In a turning phone stand the motor's pinion walks round a gear that stands still. That gear also holds the pan bearing down on its hub. Heights are from the top face of the bearing's inner ring.

- Pinion: 16 teeth, module 0.6, 20 degrees, profile shift +0.3, PA6, from 1.3 to 6.3 mm high, at 19.2 mm centres. The body turns once for three turns of the pinion.
- Peak torque on the gear: 0.04 N·m. Quiet, with light grease at most.
- Inner ring: 15 bore, 17.9 across. The outer ring turns and must not be touched.
- Hub: spigot 14.8 across up to 1.0, then a hexagon, 7.0 across flats, up to 4.6. A screw with a 12 mm washer presses from above; up to 104 N comes from below.
- Turning parts: a plate up to 0.8, and three screw heads, 4.2 across, on an 18 mm radius, up to 2.7.
- 100,000 a year.

Three to one on a 16-tooth pinion means 48 teeth. The pinion's shift of +0.3 is answered with −0.3, which keeps the centres at 19.2 mm. The tips then reach 14.8 mm and clear the screw heads, which come in to 15.9.

Tooth load is 0.04 / 0.0144 = 2.8 N, so 4 mm of face in moulded acetal is ample, and acetal runs quietly against nylon. The teeth start 1.6 mm up, 0.8 above the turning plate. Each gear's teeth are thinned for a total play of 0.18 mm, so that moulding scatter cannot jam them.

A foot 17.7 mm across stands on the inner ring only. Its round bore clears the spigot, and a hexagonal hole, 7.1 mm across flats, stops it turning. The hole's top is at 5.0, above the hub's hexagon, so the washer presses on the gear. There the centre is 3 mm thick; further out a 1.8 mm web joins it to the rim, which is 1.4 mm thick under the teeth. The walls thin outward, so the mould is gated at the centre, where the thickest part can be packed until it sets.

The model, in CadQuery:

```python
"""Fixed gear. Its z = 0 is the underside of the teeth, 1.6 mm above the top face of the bearing's inner ring.
BEARING_Z, DECK_Z, SPIGOT_Z and GEAR_Z are heights over the desk."""

from math import acos, cos, pi, radians, sin, tan
import cadquery as cq

DRAFT = 0.6  # degrees, on the walls along a pull
LEAD_IN = 0.3
SLIP, SHELL_SLIP = 0.1, 0.2  # play of one moulding in another, small and large
HUB_SHOULDER_D = 17.4
HUB_KEY_AF = 7.0
BEARING_BORE = 15.0
BEARING_W = 5.0
BEARING_Z = 13.2
DECK_Z = BEARING_Z + BEARING_W
SPIGOT_Z = DECK_Z + 1.0
SPIGOT_D = BEARING_BORE - SHELL_SLIP
MODULE = 0.6
GEAR_TEETH = 48
SHIFT = 0.3
DEDENDUM = 1.4
BACKLASH = 0.18
GEAR_Z, GEAR_W, GEAR_RIM_R, GEAR_WEB_Z, GEAR_WEB = 19.8, 4.0, 12.0, 1.6, 1.8


def spur(teeth, shift):
    """Involute teeth of 20 degrees, the first on +x."""
    pressure, pitch_r = radians(20), MODULE * teeth / 2
    base_r, tip_r, root_r = pitch_r * cos(pressure), pitch_r + MODULE * (1 + shift), pitch_r - MODULE * (DEDENDUM - shift)
    involute = lambda r: tan(acos(min(base_r / r, 1))) - acos(min(base_r / r, 1))
    half = lambda r: (MODULE * (pi / 2 + 2 * shift * tan(pressure)) - BACKLASH / 2) / (2 * pitch_r) + involute(pitch_r) - involute(r)
    at = lambda r, angle: (r * cos(angle), r * sin(angle))
    radii = [root_r + (tip_r - root_r) * k / 5 for k in range(6)]
    profile = cq.Workplane("XY")
    for k in range(teeth):
        middle = 2 * pi * k / teeth
        if k > 0:
            profile = profile.lineTo(*at(root_r, middle - half(root_r)))
        profile = (
            profile.spline([at(r, middle - half(r)) for r in radii])
            .lineTo(*at(tip_r, middle + half(tip_r)))
            .spline([at(r, middle + half(r)) for r in reversed(radii)])
        )
    return profile.close()


def make_fixed_gear():
    web_top, foot, socket, bore = GEAR_WEB_Z + GEAR_WEB, DECK_Z - GEAR_Z, SPIGOT_Z - GEAR_Z + 1.0, (SPIGOT_D + SLIP) / 2

    gear = spur(GEAR_TEETH, -SHIFT).extrude(GEAR_W)
    lower_recess = cq.Workplane("XY").circle(GEAR_RIM_R).extrude(GEAR_WEB_Z, taper=DRAFT)
    upper_recess = (
        cq.Workplane("YX", origin=(0, 0, GEAR_W))
        .circle(GEAR_RIM_R)
        .extrude(GEAR_W - web_top, taper=DRAFT)
    )
    # bears on the inner ring
    hub = (
        cq.Workplane("YX", origin=(0, 0, GEAR_WEB_Z))
        .circle((HUB_SHOULDER_D + 0.3) / 2)
        .extrude(GEAR_WEB_Z - foot, taper=DRAFT)
    )
    spigot_socket = (
        cq.Workplane("XZ")
        .polyline([(0, foot), (bore + 0.2, foot), (bore, foot + LEAD_IN), (bore, socket), (0, socket)])
        .close()
        .revolve(360, (0, 0), (0, 1))
    )
    key = (
        cq.Workplane("XY", origin=(0, 0, socket))
        .polygon(6, (HUB_KEY_AF + SLIP) / cos(pi / 6))
        .extrude(web_top - socket, taper=DRAFT)
    )
    return gear.cut(lower_recess).cut(upper_recess).union(hub).cut(spigot_socket).cut(key)


result = make_fixed_gear()
```
